One end of a slot die's upper half needs a piece that is both hinge leaf and seal housing; 30 a year, plus as many of the opposite hand. Datum is the hinge axis and the die's end face, x forward, z up. An 8 mm pin runs through two fixed ears of 15 radius, which leave a gap from 8 to 26 out from the end face. The upper half has M8 threads at (28, -6.5), (76.5, -6.5), (92, 1.5) and (133, 1.5). A seal pack 12.4 thick covers x 80 to 163, z -33 to -11. It must be pressed on with 10 kN, guided by two 4 mm pins at x 86 and 128, z -17, and drawn back at least 1 mm by an M5 screw, whose thread in the pack is at (94, -18). Below z -22 the end face belongs to the fixed half. The hinge carries half of 55 kg, must stop near 180°, and locks there and at 90° with a 5 mm pin. The outer ear has that pin's hole at (8.66, -5), and the pin's ball springs out 14 mm in from this ear's outer face. Keep behind the lips at x 164.

Thickness follows from the seal. A recess 14 mm deep holds the 12.4 mm pack and lets it draw back 1.6 mm. Behind it 20 mm remains, enough for 14 mm of M6 thread at each of seven set screws, which carry about 1.4 kN apiece. That makes the plate 34 mm thick, milled from 304, which resists the liquid and sees under 10 MPa of shear in those threads.

At the hinge both faces are cut back to a 17.8 mm tongue, 0.1 mm clear of each ear. The shoulder beside the tongue lands on the ears at 182°, so the stop needs no extra piece. Two 5.1 mm holes, 10 mm from the axis, take the lock pin at 90° and fully open.

The recess is open in front and below. The inner face is cut back 1 mm over the fixed half, so the plate never rubs there. Clearance holes of 9 mm let the plate settle on the hinge pin before its M8 screws are tightened.

The model, in CadQuery:

```python
"""Near upper plate.

The origin lies on the die's end face, 2 behind the hinge axis and 87 below it; y points into the die.
"""

from math import atan2, cos, degrees, radians, sin, tan
import cadquery as cq

TOP = 102
PARTING = 65
THREAD_PITCH = {4: 0.7, 5: 0.8, 6: 1, 8: 1.25, 10: 1.5, 12: 1.75, 16: 2}
CORE = {4: 3.3, 5: 4.2, 6: 5, 8: 6.8, 10: 8.5, 12: 10.2, 16: 14}
CLEAR = {4: 4.5, 5: 6, 6: 6.6, 8: 9, 10: 11, 12: 13.5}  # wide for M5
COUNTERBORE = {4: 8, 5: 10, 6: 11, 8: 14, 12: 20}
INSERT_X = 140
INSERT_L = 26
LIP_X = INSERT_X + INSERT_L
SCALLOP_Z = 97
SINK = 8.5
PLATE_T = 34
CHEEK = 8
SIDE_PLAY = 0.1
EAR_R = 15
PIVOT = PIVOT_X, PIVOT_Z = 2, TOP - EAR_R
EAR_X, SHOULDER_X = PIVOT_X - EAR_R, PIVOT_X + EAR_R + 0.5
OPEN = 270 - 2 * degrees(atan2(EAR_R, SHOULDER_X - PIVOT_X))  # the plates' shoulders then lie on the ears
PIN_D = 8
PIN_COLLAR = (14, 2)
LOCK_HOLE = 5.1
LOCK_GRIP = 16
LOCK_R, LOCK_ANGLE, LOCK_DEPTH = 10, -30, LOCK_GRIP - PIN_COLLAR[1]
TONGUE_LOCKS = [(PIVOT_X + LOCK_R * cos(radians(LOCK_ANGLE - swing)), PIVOT_Z + LOCK_R * sin(radians(LOCK_ANGLE - swing)))
                for swing in (90, OPEN)]
UPPER_PLATE = [(EAR_X, 70, 2), (SHOULDER_X, 62, 0), (70, 62, 10), (84, 53, 3), (141, 53, 3), (150, 70, 20), (150, 88, 12),
               (142, SCALLOP_Z, 6), (90, SCALLOP_Z, 9), (84, TOP, 1), (EAR_X, TOP, EAR_R)]
UPPER_SCREWS = [(30, 80.5), (78.5, 80.5), (94, 88.5), (135, 88.5)]
SEAL_SCREWS = [(x, PARTING - 6.5) for x in (87, 103, 120, 136)] + [(x, PARTING + 6.5) for x in (107, 121, 139)]
KEEPER = (96, 69)
TETHER_X = 64
TETHER_THREAD = 9
PRESSER_T = 10
RECESS_DEPTH = 14
SEAL_THREAD = 14
KEEPER_SINK = 8.4
GUIDES = [(88, 70), (130, 70)]
GUIDE_L = 20
GUIDE_HOLE = 4.1
GUIDE_DEPTH = RECESS_DEPTH + GUIDE_L - PRESSER_T + 1
RECESS = [(81, 40, 0), (170, 40, 0), (170, 77, 0), (81, 77, 6.5)]
SKIRT_Z, SKIRT_PLAY = 67, 1  # the upper plates stand clear of the lower body


def corner(before, at, after):
    """Start, middle and end of the arc that rounds a corner."""
    point, radius = cq.Vector(at[:2]), at[2]
    a, b = (cq.Vector(before[:2]) - point).normalized(), (cq.Vector(after[:2]) - point).normalized()
    half = a.getAngle(b) / 2
    arc = (point + a * (radius / tan(half)),
           point + (a + b).normalized() * (radius / sin(half) - radius),
           point + b * (radius / tan(half)))
    return [(p.x, p.y) for p in arc]


def outline(corners):
    arcs = [corner(corners[k - 2], corners[k - 1], corners[k]) for k in range(len(corners))]
    sketch = cq.Workplane("XZ").moveTo(*arcs[-1][2])
    for start, middle, end in arcs:
        sketch = sketch.lineTo(*start)
        if start != end:
            sketch = sketch.threePointArc(middle, end)
    return sketch.close()


plate = outline(UPPER_PLATE).extrude(PLATE_T)

# leaves the hinge's tongue
cheeks = (
    cq.Workplane("XY")
    .pushPoints([(SHOULDER_X - 3 * EAR_R, 0, PIVOT_Z), (SHOULDER_X - 3 * EAR_R, -PLATE_T, PIVOT_Z)])
    .box(3 * EAR_R, 2 * (CHEEK + SIDE_PLAY), TOP, centered=(False, True, True))
)
skirt = cq.Workplane("XY").box(LIP_X, 2 * SKIRT_PLAY, SKIRT_Z, centered=(False, True, False))
plate = plate.cut(cheeks).cut(outline(RECESS).extrude(RECESS_DEPTH)).cut(skirt)

# from the inner face
lock_springs = cq.Workplane("XZ").pushPoints(TONGUE_LOCKS).circle(CLEAR[6] / 2).extrude(PLATE_T - LOCK_DEPTH)
guides = cq.Workplane("XZ").pushPoints(GUIDES).circle(GUIDE_HOLE / 2).extrude(GUIDE_DEPTH)
plate = plate.cut(lock_springs).cut(guides)  # the lock pin's ball springs out here

# from the outer face
plate = (
    plate.copyWorkplane(cq.Workplane("XZ", origin=(0, -PLATE_T, 0)))
    .pushPoints([PIVOT]).hole(PIN_D)
    .pushPoints(TONGUE_LOCKS).hole(LOCK_HOLE)
    .pushPoints(UPPER_SCREWS).cboreHole(CLEAR[8], COUNTERBORE[8], SINK)
    .pushPoints([KEEPER]).cboreHole(CLEAR[5], COUNTERBORE[5], KEEPER_SINK)
    .pushPoints(SEAL_SCREWS).cboreHole(6, CLEAR[6], PLATE_T - RECESS_DEPTH - SEAL_THREAD)
)

# from the top
plate = (
    plate.copyWorkplane(cq.Workplane("XY", origin=(0, -PLATE_T / 2, TOP)))
    .pushPoints([(PIVOT_X, 0)]).hole(5, EAR_R)  # M5 into the pin's bore
    .pushPoints([(TETHER_X, 0)]).cboreHole(CORE[5], 5, TETHER_THREAD, TETHER_THREAD + 3 * THREAD_PITCH[5])
)

result = plate
```
